An intermediate gear between a pinion and a rack needs an axle that stands out from one side only. The axle is held in a steel bracket 11 mm thick with an 8 mm hole. The gear is 12 mm wide, carries a sintered bronze bush of 10 mm bore and 14 mm outside, and must run freely beside the bracket without coming off. Pinion and rack push it the same way, with 173 N each. From 12.4 mm in front of the bracket's face, a flat iron surface lies 6.5 mm below the axis. A rail block stands across the axis 15.2 mm in front of the same face. The gear turns slowly in both directions, and its bush holds its own oil. Production is 300 a year.

The two tooth forces add to 346 N in the middle of the gear, 6.2 mm from the bracket. The bending moment is 2.15 N m, which gives 43 MPa in the 8 mm root. C45 has ample margin. The bush sees 346 / (10 x 12) = 2.9 MPa.

One turned piece does everything. Its seat is 8.04 mm across and 11 mm long, and presses into the bracket with 0.04 mm of interference. The journal is 9.95 mm across and 12.4 mm long, so the gear has 0.4 mm of end play. A head 2 mm thick keeps the gear on, and ends 0.8 mm short of the rail block.

The head's diameter has little choice. It must overlap the bush, yet 13 mm would touch the iron below. At 12.5 mm it covers the bush's inner edge and clears the iron by 0.25 mm.

Seat and journal are turned in one holding from bar, so the gear runs square to the bracket.

CAD program (CadQuery, mm):

```python
"""Idler stud."""

import cadquery as cq

RUN = 0.05
GEAR_FACE = 12
IDLER_BRACKET = (64, 11, 16)
IDLER_BORE = 10
IDLER_STUD_D = 8
STUD_PRESS = 0.04

press = (
    cq.Workplane("XY", origin=(0, 0, -IDLER_BRACKET[1]))
    .circle((IDLER_STUD_D + STUD_PRESS) / 2)
    .extrude(IDLER_BRACKET[1])
    .faces("<Z")
    .edges()
    .chamfer(0.3)
)

journal = (
    cq.Workplane("XY")
    .circle((IDLER_BORE - RUN) / 2)
    .extrude(GEAR_FACE + 0.4)
    .faces("<Z")
    .edges()
    .chamfer(0.3)
)

head = (
    cq.Workplane("XY", origin=(0, 0, GEAR_FACE + 0.4))
    .circle(12.5 / 2)
    .extrude(2)
    .faces("<Z or >Z")
    .edges()
    .chamfer(0.3)
)

result = press.union(journal).union(head)
```
